- Lower end of the adjustable rod that works a switch: it connects an M10 rod to a crank pin.
- Datum: the crank pin's axis, with the rod upright.
- Pin: 7.9 mm diameter, with 16.8 mm free between the crank arm and a retaining clip. A spacer of 10 mm diameter, 11.4 mm long, sits on the pin inside the fork.
- Rod: its axis is 5 mm behind the pin and its end 39 mm above. It screws through a steel block 14 mm deep, 8 mm high and 16 mm long, centred 50 mm up and lying parallel to the pin. The fork must hold this block both ways and keep it from turning. A collar on the rod, 17 mm across its lower face, tightens down onto the fork.
- Load: 960 N downward with welded contacts. Its line passes through the pin and leans 16° forward of the rod.
- The front plate is 19.5 mm ahead of the pin.
- Make 20,000 a year for a dry indoor board.

Two legs straddle the pin so that the rod acts centrally between them. The fork is one piece of 2 mm S355, stamped and bent in a progressive die, then zinc plated.

- **Channel:** 16 mm wide outside, which fits the 16.8 mm on the pin. The 12 mm inside clears the 10 mm rod. A web joins the legs at the front over the top 16 mm.
- **Block windows:** 14.2 x 8.2 mm in each leg. The collar draws the block up against the full upper edge of both windows, and it cannot turn when the rod is adjusted. The top edge, at 57 mm, gives the collar a flat seat.
- **Eyes:** 8.2 mm holes, centred 10 mm from the front and lower edges. Bearing is 960 / (2 x 2 x 7.9) = 30 MPa.
- **Waist:** the legs narrow to 15.5 mm at about 25 mm up. The force passes 17 mm in front of that section, so bending is 960 x 17 / 160 = 102 MPa, against a yield of 355.
- A 4 mm hole pierces the web.

The part in FreeCAD (millimetres):

```python
"""Fork."""

import math

import FreeCAD as App
import Part
from FreeCAD import Vector

PLAY = 0.2
SHEET, SHEET_R = 2, 2  # thickness and inner bend radius
CRANK_PIN_D = 8
FORK_W, FORK_D, FORK_TOP, FORK_WEB, FORK_EYE, FORK_HOLE = 16, 28, 57, 16, 20, 4
FORK_WAIST = (0, 22, 14)
BLOCK_W, BLOCK_H, BLOCK_AT = 14, 8, 50
ROD_OFFSET = 5


def outline(*corners):
    """A polygon of (x, y) or (x, y, corner radius)."""
    points = [Vector(c[0], c[1], 0) for c in corners]
    arcs, starts, ends = [], [], []
    for i, corner in enumerate(points):
        radius = corners[i][2] if len(corners[i]) == 3 else 0
        to_last = (points[i - 1] - corner).normalize()
        to_next = (points[(i + 1) % len(points)] - corner).normalize()
        half = to_last.getAngle(to_next) / 2
        start = corner + to_last * (radius / math.tan(half))
        end = corner + to_next * (radius / math.tan(half))
        middle = corner + (to_last + to_next).normalize() * (radius / math.sin(half) - radius)
        arcs.append(Part.Arc(start, middle, end).toShape() if radius else None)
        starts.append(start)
        ends.append(end)

    edges = []
    for i, arc in enumerate(arcs):
        if arc:
            edges.append(arc)
        edges.append(Part.LineSegment(ends[i], starts[(i + 1) % len(starts)]).toShape())
    return Part.Face(Part.Wire(edges))


def fork_leg():
    """About the rod's axis, level with the crank pin."""
    back, web_low = FORK_D / 2, FORK_TOP - FORK_WEB
    front, low = -ROD_OFFSET - FORK_EYE / 2, -FORK_EYE / 2
    face = outline((front, low, 9.5), (back - 2, low, 15), (back, FORK_TOP, 1), (-back, FORK_TOP), (-back, web_low),
                   (-back + 6, web_low, 1), FORK_WAIST, (front, 6, 10))
    leg = face.translated(Vector(0, 0, -FORK_W)).extrude(Vector(0, 0, 2 * FORK_W))
    pin = Part.makeCylinder((CRANK_PIN_D + PLAY) / 2, 2 * FORK_W, Vector(-ROD_OFFSET, 0, -FORK_W))
    width, height = BLOCK_W + PLAY, BLOCK_H + PLAY
    block = Part.makeBox(width, height, 2 * FORK_W,
                         Vector(-width / 2, BLOCK_AT - PLAY / 2 - height / 2, -FORK_W))
    return leg.cut(pin).cut(block)


def channel(width, height, radius, sheet=SHEET):
    """A U of sheet that stands on y = 0."""
    out, inside = width / 2, width / 2 - sheet
    return outline((-out, 0, radius + sheet), (out, 0, radius + sheet), (out, height), (inside, height),
                   (inside, sheet, radius), (-inside, sheet, radius), (-inside, height), (-out, height))


# The channel's x runs along Z, its y along X, and it is extruded along Y
web = channel(FORK_W, FORK_D, SHEET_R).extrude(Vector(0, 0, FORK_WEB))
web.Placement = App.Placement(Vector(-FORK_D / 2, FORK_TOP - FORK_WEB, 0), App.Rotation(Vector(1, 1, 1), 240))

sides = [Part.makeBox(2 * FORK_D, FORK_TOP, SHEET, Vector(-FORK_D, -FORK_WEB, z))
         for z in (-FORK_W / 2, FORK_W / 2 - SHEET)]
part = web.multiFuse(sides).removeSplitter()
part = part.common(fork_leg())

hole = Part.makeCylinder(FORK_HOLE / 2, FORK_D, Vector(-FORK_D, FORK_TOP - FORK_WEB / 2, 0), Vector(1, 0, 0))
result = part.cut(hole).removeSplitter()
Part.show(result)
```
